This is the rear wall of a small tracked robot's sealed hull. Datum: inner face, mid-width, axle height; x to the right as seen from behind, y up.
- Closes a hull 160 wide, from y −45 to 60. The floor ends 8 mm behind the datum.
- Side walls: M4 threads at x ±65.5, y −19.5 and 35; 3 mm pins at x ±76, y −33, standing 3 mm proud.
- Gear case inside: M4 threads at x ±8, y 27.6 and 43.6; 3 mm pins at x ±8, y 35.6, 3 mm proud. It pushes or pulls with 1.4 kN; its worm is also forced upward with 0.5 kN and sideways with about 0.25 kN. All three act where the worm meets its wheel, at y 27, 30 mm inside the datum.
- M3 screws, 4 mm behind the datum: deck at x ±18 and ±62, floor at x ±42.
- Outside fittings: M12 x 1 at (47, 36), (47, −10), (−47, −10); camera M14 x 1 at (−13, −10); lamp 42 x 9 at (0, −30), with a 4.5 mm grommet.
- Cable saddles inside, M4, at (±46, −30).
- Hosed down. Side walls, floor and the screws through the plate are set in sealant; the deck has a gasket. 100 a year.

The edges must take M3 threads and the middle must carry a gear case, yet most of the area does nothing. So the plate is 8 mm thick, with pockets milled from outside to leave 4 mm wherever screws or M12 fittings pass through. Ribs of full thickness remain between them. The camera's M14 thread stays in the full 8 mm.

Four M4 screws hold the gear case in the middle pocket between two ribs. Its 1.4 kN puts 350 N on each and, acting 8.6 mm below their middle, tilts the case with 12 N m. The upward and sideways forces act 30 mm from the plate and tilt the case with 15 and 7.5 N m. When the case pulls, all three tilts load the same lower screw; on screws 16 mm apart they add 375, 470 and 230 N. The worst screw carries about 1.4 kN, and an M4 of class 8.8 bears 5 kN.

Pins set both the side walls and the gear case. Their holes are 3.02 mm and only 3.2 mm deep from the inside, so they do not pierce the sealed wall. The gear case's two lie in a 4 mm floor and leave 0.8 mm, so they are milled flat: a drill's point would run 0.9 mm deeper and break through. The lamp gets its own shallow pocket, 46 x 12 mm.

6061 is light and anodises well against washing water. Milling from both sides needs no tooling at 100 a year, and pocket corners of 5 mm radius suit an ordinary cutter.

The model, in CadQuery:

```python
"""Rear plate."""

import cadquery as cq

AXLE_HEIGHT = 78
HULL_HALF = 80
WALL = 8
HULL_BOTTOM = 33
HULL_TOP = 138
WALL_LOW, WALL_HIGH = HULL_BOTTOM - AXLE_HEIGHT, HULL_TOP - AXLE_HEIGHT
END_SCREWS = (-42, 42)
REAR_DECK_SCREWS = (-62, -18, 18, 62)  # clear of a mast that stands on the deck, so that the deck lifts off with it
CORNER_X = 65.5
CORNER_HEIGHTS = (-19.5, 35)
CORNER_DOWEL, DOWEL_STANDS = -33, 3  # dowels set this plate to the side walls, and the gear case to this plate
PANEL_T = 4
SADDLES = [(-46, -30), (46, -30)]
DRIVE_CAMERA = (-13, -10)
LAMP_HEIGHT = -30
MAIN_SWITCH, TETHER, VENT = (47, 36), (47, -10), (-47, -10)
WORM_MODULE = 1.5
WORM_D = 17.2
FLIPPER_WHEEL_TEETH = 36
FLIPPER_CENTRES = (WORM_D + WORM_MODULE * FLIPPER_WHEEL_TEETH) / 2
CASE_SCREWS = [(a, b) for a in (-8, 8) for b in (-8, 8)]
CASE_DOWELS = (-8, 8)
COARSE = {2: 0.4, 2.5: 0.45, 3: 0.5, 4: 0.7, 5: 0.8, 6: 1}
CLEARANCE = {2: 2.4, 2.5: 2.9, 3: 3.4, 4: 4.5, 5: 5.5, 6: 6.6}


def both(half):
    return -half, half


def slab(xs, ys, zs):
    """A block between the given limits."""
    return cq.Workplane("XY", origin=(sum(xs) / 2, sum(ys) / 2, zs[0])).box(
        abs(xs[1] - xs[0]), abs(ys[1] - ys[0]), zs[1] - zs[0], centered=(True, True, False)
    )


def tap(x, y, d, depth, way):
    """Blind tapped hole in an edge of the plate; the core hole runs two pitches further."""
    core, end = d - COARSE[d], depth + 2 * COARSE[d]
    profile = [(0, 0), (d / 2, 0), (d / 2, depth), (core / 2, depth), (core / 2, end), (0, end + 0.3 * core)]
    return (
        cq.Workplane("XY", origin=(x, y, WALL / 2))
        .polyline([(r, way * along) for r, along in profile])
        .close()
        .revolve(360, (0, 0, 0), (0, 1, 0))
    )


def end_plate(deck_screws):
    """Inner face on z = 0, axle height on y = 0."""
    panels = [((s * 30, s * 71), ys) for s in (-1, 1) for ys in ((-35.5, 1), (9, 51))]
    panels += [(both(23), (12, 51)), (both(23), (LAMP_HEIGHT - 6, LAMP_HEIGHT + 6))]
    plate = slab(both(HULL_HALF), (WALL_LOW, WALL_HIGH), (0, WALL))
    for xs, ys in panels:
        plate = plate.cut(slab(xs, ys, (PANEL_T, WALL)).edges("|Z").fillet(5))

    screws = [(x, y) for x in both(CORNER_X) for y in CORNER_HEIGHTS] + SADDLES
    screws += [(x, FLIPPER_CENTRES + y) for x, y in CASE_SCREWS]
    pins = [(x, CORNER_DOWEL) for x in both(HULL_HALF - WALL / 2)] + [(x, FLIPPER_CENTRES) for x in CASE_DOWELS]
    plate = (
        plate.copyWorkplane(cq.Workplane("XY", origin=(0, 0, WALL)))
        .pushPoints(screws + [(0, LAMP_HEIGHT)])
        .hole(CLEARANCE[4])
        .pushPoints([DRIVE_CAMERA])
        .hole(14)  # M14 x 1
    )
    plate = plate.cut(cq.Workplane("XY").pushPoints(pins).circle(3.02 / 2).extrude(DOWEL_STANDS + 0.2))

    for x in deck_screws:
        plate = plate.cut(tap(x, WALL_HIGH, 3, 6.5, -1))
    for x in END_SCREWS:
        plate = plate.cut(tap(x, WALL_LOW, 3, 7.3, 1))
    return plate


def make_rear_plate():
    return (
        end_plate(REAR_DECK_SCREWS)
        .copyWorkplane(cq.Workplane("XY", origin=(0, 0, WALL)))
        .pushPoints([MAIN_SWITCH, TETHER, VENT])
        .hole(12)  # M12 x 1
    )


result = make_rear_plate()
```
